A small mechanical counter needs its spindle, 20,000 a year. Heights start at the top of a fixed pivot: a plastic units ring, up to 3.05, must turn with the spindle, three digit rings with Ø2.1 bores turn freely on it from 3.05 to 21.05, a frame bearing of Ø2.1 follows from 21.25 to 23.75, and a plastic pinion, with its hub from 24.15 to 28.05, drives it. Both driven pieces are bored to suit the spindle, which is pushed in from above after the rings are in place and must not scrape the free bores. The torque is at most 4 N mm, in dry indoor air.

The free bores settle the middle at Ø2. If the gripping ends were knurled at that size, they would scrape through three rings and the bearing on the way in. Both ends are therefore reduced to Ø1.7 over 2.9 mm and knurled there, with a short cone up to the full diameter. The program draws the knurls plain.

The full diameter begins just above the units ring and ends just above the frame bearing, so the running bores sit on smooth steel. The spindle is 26.85 mm long and stays 0.2 mm clear of the pivot.

Its two ends are alike, so it can be fitted either way up. Cold heading from stainless 304 wire forms it without chips, which suits a stepped pin at this number, and the knurls are rolled on afterwards. In the Ø1.7 ends the torque gives 16 × 4 / (π × 1.7³) = 4.1 MPa, so strength does not decide the size.

CAD program (build123d, mm):

```python
"""Counter shaft, its knurled ends drawn plain.

The solid starts at z = 0 with its lower end, 0.2 above the pivot's top, from which the brief counts.
RING_Z, BRACKET_Z, SHAFT_Z and SHAFT_TOP_Z count from a level 149.25 below the pivot's top.
"""

from build123d import *

RING_Z = 146.3
HUB_Z = 1.25
BRACKET_Z = RING_Z + HUB_Z
PIVOT_H = 1.7
SHAFT_D = 2
KNURL_D = 1.7
SHAFT_KNURL = 2.9
SHAFT_Z = BRACKET_Z + PIVOT_H + 0.2
SHAFT_TOP_Z = 176.3


def section(*points):
    """Half section of a round piece, from (radius, height) points."""
    return Face(Wire.make_polygon([(r, 0, z) for r, z in points]))


r, end, top = SHAFT_D / 2, KNURL_D / 2, SHAFT_TOP_Z - SHAFT_Z
half = [(0, 0), (end - 0.15, 0), (end, 0.25), (end, SHAFT_KNURL), (r, SHAFT_KNURL + 0.3)]
with BuildPart() as shaft:
    revolve(section(*half, *((x, top - z) for x, z in reversed(half))))

result = shaft.part
```
